The user drinks through this soft mouthpiece, and biting it opens the valve inside. Distances run along it from the axis of the elbow that carries it.

- Spigot: 12.8 mm neck from 12 to 15.6; then a square-backed bead, 15.6 mm across, sloping to 14 mm at 19.5; end at 23. Two windows, about 3 mm wide, open through its sides from 17 to 21.4, and the sleeve must cover them and keep them tight at 0.2 bar. The sleeve holds on by stretch alone, against 50 N.
- Core inside, at rest: 12.4 mm flange at 25 to 27; 11.8 mm rim at 28.6 to 30.2; cone down to 6.4 mm at 32.2; 12.4 mm head at 36.4 to 39.2. A 1.5 N spring pushes it outward, and it can move back 2 mm.
- The head must seal against the sleeve at 0.2 bar. A bite of about 10 N from any side must push the core back and pass 0.4 L/min.
- Dust cap: 20.2 mm bore, snap beads 18.6 mm across at 20.4, ribs that need a stop at 24.
- Food contact, 0 to 50 °C, 100,000 a year.

Silicone of 50 Shore A is soft enough to bite and firm enough to grip the spigot. The cuff's 12 mm bore stretches over the neck, and an inner groove locks behind the square bead. Stretched 7% there, the cuff presses on the neck with about 0.6 bar, which keeps in the water from the spigot's windows. I expect it to hold 50 N, but that needs a pull test.

A groove outside, 1 mm deep at 30.8, leads the teeth. Under it an inner rib, 11.2 mm in bore, lies at the top of the core's cone, so a pinch from any side wedges the core back. The wall there is 1.7 mm.

Beyond the groove the bore widens to 14.2 mm, which leaves 38 mm² round the head for water. A raised lip round the 7 mm outlet meets the head and is pressed in 0.4 mm.

The 19.3 mm cuff has a groove for the dust cap's beads and a front face at 24 that stops its ribs.

It is compression moulded and stretched off its core. Bites outside the groove won't open it, and its life under chewing is untested.

The model, in FreeCAD:

```python
"""Bite sleeve. 50 Shore A; its z runs along the mouthpiece, from the elbow's axis. A groove leads the teeth to a rib inside, which lies at the core's cone;
beyond it the bore widens, so that water passes round the core's head."""

import FreeCAD as App
import Part
from FreeCAD import Vector

CUFF_X = 12
SPIGOT_END_X = 23
SPIGOT_BEAD = 0.8
SPIGOT_BEAD_X = 15.6
SPIGOT_BEAD_L = 3.9
CUFF_D, CUFF_END_D, SLEEVE_D, SLEEVE_BORE, SLEEVE_END_X = 19.3, 18.2, 16.6, 13.4, 44
CUFF_BORE, CUFF_GROOVE_D = 12, 18.4
BITE_X, BITE_GROOVE_R, BITE_GROOVE, BITE_RIB_D = 30.8, 2.5, 1, 11.2  # where the teeth lie, over the top of the core's cone
RIM_ROOM_D = 12.4  # the bore round the core's rim, which backs the groove's rear flank
SEAT_X = 38.8
SEAT_D = 7
SEAT_W = 0.8
BITE_LIFT = 2
TIP_WALL_X, TIP_WALL_T, HEAD_ROOM_D = 40.2, 1.8, 14.2
HEAD_ROOM_X, HEAD_ROOM_R = 34, 3  # the bore is full only beyond the groove, so the teeth bear on a wall of 1.2 or more
CORE_RIM_Z = 3.6
CORE_RIM = 1.6
CORE_X = SPIGOT_END_X + BITE_LIFT
DUST_X = 18
DUST_SNAP_Z = 2.4


def turned(outline):
    """Revolves an outline of (diameter, height) about the z axis."""
    points = [Vector(d / 2, 0, z) for d, z in outline]
    face = Part.Face(Part.makePolygon(points + points[:1]))
    return face.revolve(Vector(0, 0, 0), Vector(0, 0, 1), 360)


def spigot_bead(neck_d, d):
    """The outline of the bead that holds the sleeve: square behind, a ramp in front."""
    crest = d + 2 * SPIGOT_BEAD
    return [(neck_d, SPIGOT_BEAD_X), (crest, SPIGOT_BEAD_X + 0.1), (crest, SPIGOT_BEAD_X + 0.7), (d, SPIGOT_BEAD_X + SPIGOT_BEAD_L)]


rib_x, snap = CORE_X + CORE_RIM_Z + CORE_RIM + 0.3, DUST_X + DUST_SNAP_Z
sleeve = turned([
    (CUFF_BORE, CUFF_X), (CUFF_END_D - 0.8, CUFF_X), (CUFF_END_D, CUFF_X + 0.5), (CUFF_D, CUFF_X + 2.5), (CUFF_D, DUST_X + 0.3),
    (CUFF_GROOVE_D, DUST_X + 1), (CUFF_GROOVE_D, snap - 0.3), (CUFF_D, snap + 0.2),
    (CUFF_D, SPIGOT_END_X), (CUFF_D - 0.8, SPIGOT_END_X + 1), (SLEEVE_D + 0.6, SPIGOT_END_X + 1), (SLEEVE_D, SPIGOT_END_X + 2.5),
    (SLEEVE_D, SEAT_X), (SLEEVE_D - 0.4, TIP_WALL_X + 0.3), (SLEEVE_D - 1.8, SLEEVE_END_X - 0.8), (SLEEVE_BORE, SLEEVE_END_X),
    (SLEEVE_BORE - 2, SLEEVE_END_X), (SLEEVE_BORE - 2.6, TIP_WALL_X + TIP_WALL_T), (SEAT_D, TIP_WALL_X + TIP_WALL_T),
    (SEAT_D, SEAT_X), (SEAT_D + 2 * SEAT_W, SEAT_X), (SEAT_D + 4 * SEAT_W, TIP_WALL_X), (HEAD_ROOM_D - 1, TIP_WALL_X), (HEAD_ROOM_D, SEAT_X),
    (HEAD_ROOM_D, HEAD_ROOM_X), (BITE_RIB_D, BITE_X + 0.4), (BITE_RIB_D, rib_x), (RIM_ROOM_D, rib_x - 0.5),
    (RIM_ROOM_D, rib_x - 1.2), (SLEEVE_BORE, rib_x - 2.1), *reversed(spigot_bead(CUFF_BORE, SLEEVE_BORE)),
])
head_room_edge = min(sleeve.Edges, key=lambda e: e.CenterOfMass.distanceToPoint(Vector(0, 0, HEAD_ROOM_X)))
sleeve = sleeve.makeFillet(HEAD_ROOM_R, [head_room_edge])

bite_groove = Part.makeTorus(SLEEVE_D / 2 - BITE_GROOVE + BITE_GROOVE_R, BITE_GROOVE_R, Vector(0, 0, BITE_X))

result = sleeve.cut(bite_groove)
Part.show(result)
```
